An axial impeller lifts water out of a pool robot. It needs a close tube round it, and no 12 mm test finger may reach it from above or from the side.

Take z = 0 at the tops of the two posts that carry this part, at x ±40 on the impeller's axis, each made for a 3.9 mm screw. The impeller is 62 mm in diameter, with a 20 mm hub, and runs from z 7 to 24; its screw head reaches 26.4. The motor tower's flat top lies at z −13, and water comes in from all sides between it and the tube. Above, the outlet collar starts at z 51.5 with a bore of about 68 mm. A shelf with a 78 mm hole surrounds the tube at z 36.5 to 39.

Speed is 2,800 rpm, flow 10 m³/h or more, in chlorinated water. 30,000 a year.

The tube, the guard and the grille pull in one direction, so they can be one injection moulding. Polypropylene suits the water, but the guard bars need it with 30% glass.

The bore tapers from 65 mm at the bottom to 63.8 mm at the top, which is draft for the core. Beside the impeller it leaves 1.25 to 1.5 mm at the blade tips.

The tube starts at z 5, so the intake is 18 mm high. Between the guard bars that gives about 2,700 mm², as much as the impeller's ring, so the water enters no faster than it passes the blades.

Sixteen radial vanes close the top. They are 1.6 mm thick and leave 10.9 mm at the wall, too narrow for the test finger. They meet in a 14 mm hub and end well above the impeller's screw. Sixteen bars hang from the lower edge in the same spacing, with gaps of about 9.5 mm, and stop 2 mm above the tower; the finger's tapered tip is to be tried there. Two feet carry the part on its posts.

The bars are free at their lower ends, so they must be stiff to keep the finger out at the side. In plain polypropylene and 2.4 mm wide, a bar bends by 0.7 mm under about 3.5 N sideways, 12 mm below the tube, and two bars that give so much let the finger through. At 3.6 mm and with 30% glass they are some 13 times as stiff: the same push bends a bar by about 0.05 mm, and the finger would need over 1.2 mm from each. The wider bars take about 300 mm² from the intake, which still matches the impeller's ring.

The model, in FreeCAD:

```python
"""Flow guide. The tube round the impeller, with the grille; origin on its studs."""

import math
import FreeCAD as App
import Part
from FreeCAD import Vector

UP = Vector(0, 0, 1)
SIDES = (1, -1)  # left, right
WALL = 2.5
DRAFT = 0.6
CLEAR = 4.3
TOWER_TOP = 180
STUD_X, STUD_Z, GUIDE_Z, GUIDE_TOP, GUIDE_BORE = 40, 193, 198, 243, 64


def tan(degrees):
    return math.tan(math.radians(degrees))


def outline(points):
    """A closed polygon."""
    return Part.makePolygon(points + points[:1])


def oblong(z, u0, u1, v0, v1):
    return outline([Vector(u0, v0, z), Vector(u1, v0, z), Vector(u1, v1, z), Vector(u0, v1, z)])


def pad(z, u0, u1, v0, v1, depth):
    """Extrudes an oblong down from z, narrowing by the draft."""
    d = depth * tan(DRAFT)
    end = oblong(z - depth, u0 + d, u1 - d, v0 + d, v1 - d)
    return Part.makeLoft([oblong(z, u0, u1, v0, v1), end], True, True)


def web(corners, thickness):
    """Extrudes a section of (x, z) across the mould's pull; both ends have draft, so that it narrows upwards."""
    y = thickness / 2
    body = Part.Face(outline([Vector(x, -y, z) for x, z in corners])).extrude(Vector(0, thickness, 0))
    xs, zs = zip(*corners)
    x0, x1 = min(xs) - 1, max(xs) + 1
    z0, z1 = min(zs) - 0.1, max(zs) + 1
    d = (z1 - z0) * tan(DRAFT)
    ends = outline([Vector(x0, -y, z0), Vector(x0, y, z0), Vector(x0, y - d, z1), Vector(x0, d - y, z1)])
    return body.common(Part.Face(ends).extrude(Vector(x1 - x0, 0, 0)))


def turned(*corners):
    """Revolves a section of (radius, z) about z."""
    section = Part.Face(outline([Vector(x, 0, z) for x, z in corners]))
    return section.revolve(Vector(0, 0, 0), UP, 360)


low, top, r = GUIDE_Z - STUD_Z, GUIDE_TOP - STUD_Z, GUIDE_BORE / 2
tube = turned((r + 0.5, low), (r + 3.3, low), (r + 2.8, top), (r - 0.1, top))
hub = turned((0, top), (7, top), (6.9, top - 8), (4.9, top - 8), (4.8, top - WALL), (0, top - WALL))
vane = pad(top - 0.3, 6, r + 1.2, -0.8, 0.8, 7.7)
bar = pad(low, r + 0.7, r + 3.1, -1.8, 1.8, GUIDE_Z - TOWER_TOP - 2)  # guards the intake: this wide, and with 30% glass, a finger can't spread two

parts = [hub]
for i in range(16):
    for shape in (vane, bar):
        parts.append(shape.rotated(Vector(0, 0, 0), UP, i * 360 / 16))
for s in SIDES:
    parts.append(web([(s * x, z) for x, z in ((r + 0.9, 0), (STUD_X + 4.5, 0), (STUD_X + 4.5, WALL), (r + 3.6, WALL), (r + 3.5, low + 3), (r + 0.8, low + 3))], 12))  # foot
guide = tube.multiFuse(parts).removeSplitter()
for s in SIDES:
    guide = guide.cut(Part.makeCylinder(CLEAR / 2, WALL, Vector(s * STUD_X, 0, 0)))

result = guide
Part.show(result)
```
